A bright two-line display behind a pipettor's control panel needs a see-through cover that hides the dark module round its characters and keeps wiped-on liquid out. The panel plate is 2 mm thick with a cut-out of 85.1 × 22.4 mm and 3.3 mm corner radii. A self-adhesive keypad film lies over the plate, with an opening of 81.5 × 18.8 mm on the same centre, and the display's glass stands 2.5 mm behind the plate's front face. Fingers press on it now and then, and 200 are needed each year.

The film's adhesive can hold the cover, so it needs no screws or frame. I make it 84.5 × 21.8 mm, which puts 1.5 mm under the film on every side as a glued, sealed border, and leaves 0.3 mm of play in the plate's cut-out.

At 2 mm thick it is level with the plate front and back. The film therefore runs flat across the joint, and 0.5 mm stays free before the display's glass, so a light press doesn't touch it. A thicker sheet would use up that gap.

The material is tinted acrylic: the lit characters show through and the module round them stays dark. It is a plain flat outline with 3 mm corners, so laser cutting from sheet makes it in one step, without a tool.

The part in CadQuery (millimetres):

```python
"""Window. Its centre, which is also the cut-out's, lies at y = 61: the origin is on the axis of the panel's knob, below the window. z = 0 is the back face."""

import cadquery as cq

PANEL_T = 2
WINDOW_V = 61
WINDOW_L = 81.5
WINDOW_W = 18.8
WINDOW_R = 1.5
WINDOW_LAP = 1.5

result = (
    cq.Workplane("XY")
    .center(0, WINDOW_V)
    .rect(WINDOW_L + 2 * WINDOW_LAP, WINDOW_W + 2 * WINDOW_LAP)
    .extrude(PANEL_T)
    .edges("|Z")
    .fillet(WINDOW_R + WINDOW_LAP)
)
```
